This frame hangs the insert of a flush light switch on its wall box and takes the cover's two screws; 200,000 are needed a year, for dry rooms. Measured from the box centre and the wall face, it meets M3 box screws 60 mm apart, level or upright, with 5.6 mm heads already in place and up to 5° crooked; M3 cover screws 17.75 mm above and below centre, which need 3 mm of thread and for which the insert leaves pockets 6 mm across and 3.4 mm deep behind the wall face; a 14 mm wide clip at each side, its outer face 18.5 mm from centre, which catches 1.5 mm from the wall; and cover ribs that leave a 70.6 mm square. The button's skirt, 29.9 × 20.8 mm outside, lands on the front with up to 100 N, while guides and hooks within 26.5 × 18.6 mm pass through, and the frame should weigh under 60 g.

The clips fix the thickness at about 1.5 mm, so I take galvanised steel coil of 1.52 mm, pierced and blanked in a progressive die. That is too thin for 3 mm of thread. Eyelets drawn 1.6 mm backward bring it to 3.1 mm, and they are tapped after tumbling. A plate of full thread thickness would weigh about 95 g; this one weighs 47 g.

The outline is 70 mm square, with 0.3 mm of play a side in the cover's ribs. Four keyholes serve level and upright screws: a 6.5 mm hole passes the head, and a 3.5 mm slot curved on the 60 mm circle lets the frame twist home and 6° beyond.

The window is 27.5 × 19.2 mm. It clears the guides and leaves a landing 0.8 mm wide under each long side of the skirt. At the ends it widens to 37.4 mm over a height of 14.8 mm for the clips.

The model, in CadQuery:

```python
"""Mounting plate."""

import math

import cadquery as cq

SCREW_PITCH = 35.5
THREAD = 3
ROOT_R = 0.4
METAL_PLAY = 0.2
MOUNT, MOUNT_R, MOUNT_T, BOX_PITCH = 70, 6, 1.52, 60
KEY_D, KEY_W, KEY_FROM, KEY_TO = 6.5, 3.5, -15, 6  # keyhole slots, from and to in degrees along the screw circle
OPENING_L, OPENING_W, OPENING_R = 27.5, 19.2, 0.8
EYELET_D, EYELET_H = 4.2, 1.6
BASE_L = 37
CLIP_W = 14
SCREWS = [(0, SCREW_PITCH / 2), (0, -SCREW_PITCH / 2)]


def polar(radius, angle):
    return (radius * math.cos(math.radians(angle)), radius * math.sin(math.radians(angle)))


def plate_opening():
    """The mounting plate's window, with a notch for each clip of the base."""
    return (
        cq.Workplane("XY")
        .rect(OPENING_L, OPENING_W)
        .extrude(MOUNT_T)
        .union(cq.Workplane("XY").rect(BASE_L + 2 * METAL_PLAY, CLIP_W + OPENING_R).extrude(MOUNT_T))
        .edges("|Z")
        .fillet(OPENING_R)
    )


def keyhole():
    """One keyhole: a round entry and a slot along the screw circle."""
    inner, outer = (BOX_PITCH - KEY_W) / 2, (BOX_PITCH + KEY_W) / 2
    middle = (KEY_FROM + KEY_TO) / 2
    slot = (
        cq.Workplane("XY")
        .moveTo(*polar(outer, KEY_FROM))
        .threePointArc(polar(outer, middle), polar(outer, KEY_TO))
        .tangentArcPoint(polar(inner, KEY_TO), relative=False)
        .threePointArc(polar(inner, middle), polar(inner, KEY_FROM))
        .close()
        .extrude(MOUNT_T)
    )
    entry = cq.Workplane("XY").moveTo(*polar(BOX_PITCH / 2, KEY_FROM)).circle(KEY_D / 2).extrude(MOUNT_T)
    return slot.union(entry)


plate = cq.Workplane("XY").rect(MOUNT, MOUNT).extrude(MOUNT_T).edges("|Z").fillet(MOUNT_R)
key = keyhole()
for i in range(4):
    plate = plate.cut(key.rotate((0, 0, 0), (0, 0, 1), 90 * i))
plate = plate.cut(plate_opening())

# Eyelets, drawn out backward, make the threads one diameter long
plate = plate.union(cq.Workplane("XY").pushPoints(SCREWS).circle(EYELET_D / 2).extrude(-EYELET_H))
plate = (
    plate.edges("%CIRCLE")
    .filter(lambda e: abs(e.Center().z) < 0.001 and abs(e.radius() - EYELET_D / 2) < 0.001)
    .fillet(ROOT_R)
)
plate = plate.faces(">Z").workplane(origin=(0, 0, 0)).pushPoints(SCREWS).hole(THREAD)

result = plate
```
